A petrol generator of 6.5 kg hangs under a drone's hub on four rubber dampers. Each damper needs a hanger. Depths are below the hub's underside; y runs outward from the generator's middle, and x is sideways from the damper.

1. Above: two M4 threads at x ±15, y 85, behind a 2 mm plate.
2. The damper, 20 mm across, stands at y 80 with its lower face 87 mm deep. An M6 stud points down from it.
3. The generator's cradle rests on the damper, 61 to 67 mm deep, and reaches y 90. It must be free to shake.
4. A pump or small tank, up to 0.3 kg, is screwed on from outside against a flat face at y 102, by two M4 screws 24 and 46 mm deep.
5. Full-power climb: 60 N on each damper.
6. Heat and oil mist from the engine.
7. 200 a year.

The damper sits almost below the screws, with the cradle between them. The hanger must go round the cradle, so it is a C: top flange, upright web, lower flange. One strip of 3 mm sheet, laser-cut and bent twice, does it. 5052-H32 takes an inside radius of 3 mm without cracking.

The web's outer face is at y 102, where pump or tank is screwed on. Its inner face at y 99 leaves the cradle 9 mm to shake. The damper is only 5 mm from the screws' line, so it hardly pries on them.

The web is 20 mm wide and takes 60 N x 20.5 mm = 1.2 N m. At the accessory holes 15.5 mm of width remain, and the stress is 53 MPa, well below yield. The top flange widens to 42 mm for its two screws. The lower flange has a 6.6 mm hole for the damper's stud. Anodising keeps off corrosion.

The model, in build123d:

```python
"""Generator hanger."""

from build123d import *

ARM_Z = 645
CLEAR = {3: 3.4, 4: 4.5, 5: 5.5, 6: 6.6, 8: 9.0}
ROOT_H = 56
PLATE_T = 2
DECK_Z = ARM_Z - ROOT_H / 2
BELLY_Z = DECK_Z - PLATE_T
ENGINE_Z = 500
CRADLE_Z = 48
DAMPER_Y = 80
DAMPER_H = 20
HANGER_T, HANGER_W, HANGER_Y, HANGER_HEAD_W, HANGER_SCREW_X, HANGER_SCREW_Y, HANGER_BOLTS = 3, 20, 102, 40, 15, 85, (-24, -46)
HANGER_H = BELLY_Z - (ENGINE_Z + CRADLE_Z - DAMPER_H - HANGER_T)
UP = (Align.CENTER, Align.CENTER, Align.MIN)
CUT = Mode.SUBTRACT
Y = Vector(0, 1, 0)
Z = Vector(0, 0, 1)


def rod(at, way, d, length, mode=Mode.ADD):
    with Locations(Plane(at, z_dir=way)):
        Cylinder(d / 2, length, align=UP, mode=mode)


def hole(at, way, d, depth):
    rod(at, way, d, depth, CUT)


def outline(points, corner=0, plane=Plane.XY):
    with BuildSketch(plane) as sketch:
        Polygon(*points, align=None)
        if corner:
            fillet(sketch.vertices(), corner)
    return sketch.sketch


def panel(u0, u1, v0, v1, corner, plane=Plane.XY):
    return outline([(u0, v0), (u1, v0), (u1, v1), (u0, v1)], corner, plane)


def near(shapes, *points):
    return [min(shapes, key=lambda s: (s.center() - Vector(p)).length) for p in points]


def strip(path, t):
    """The section, in y and z, of sheet that is bent along its middle line with an inside radius of one thickness."""
    line = [Vector(p) for p in path]
    ways = [(b - a).normalized() for a, b in zip(line, line[1:])]
    normals = [Z.cross(w) for w in [ways[0], *ways, ways[-1]]]
    shifts = [(a + b) * (t / 2 / (1 + a.dot(b))) for a, b in zip(normals, normals[1:])]
    with BuildSketch(Plane.YZ) as sketch:
        Polygon(*[p - s for p, s in zip(line, shifts)], *[p + s for p, s in zip(line[::-1], shifts[::-1])], align=None)
        for p, s, a, b in zip(line[1:], shifts[1:], ways, ways[1:]):
            inward = s if a.cross(b).Z > 0 else -s
            fillet(near(sketch.vertices(), p + inward), t)
            fillet(near(sketch.vertices(), p - inward), 2 * t)
    return sketch.sketch


HANGER_PATH = [(HANGER_SCREW_Y - 9, -HANGER_T / 2), (HANGER_Y - HANGER_T / 2, -HANGER_T / 2), (HANGER_Y - HANGER_T / 2, HANGER_T / 2 - HANGER_H),
    (DAMPER_Y - 11, HANGER_T / 2 - HANGER_H)]

with BuildPart() as part:
    extrude(strip(HANGER_PATH, HANGER_T), HANGER_W / 2, both=True)
    extrude(panel(-HANGER_HEAD_W / 2 - 1, HANGER_HEAD_W / 2 + 1, HANGER_SCREW_Y - 9, HANGER_SCREW_Y + 7, 4), -HANGER_T)
    for x in (-HANGER_SCREW_X, HANGER_SCREW_X):
        hole((x, HANGER_SCREW_Y, 0), -Z, CLEAR[4], HANGER_T)
    hole((0, DAMPER_Y, -HANGER_H), Z, CLEAR[6], HANGER_T)
    for z in HANGER_BOLTS:
        hole((0, HANGER_Y, z), -Y, CLEAR[4], HANGER_T)

result = part.part
```
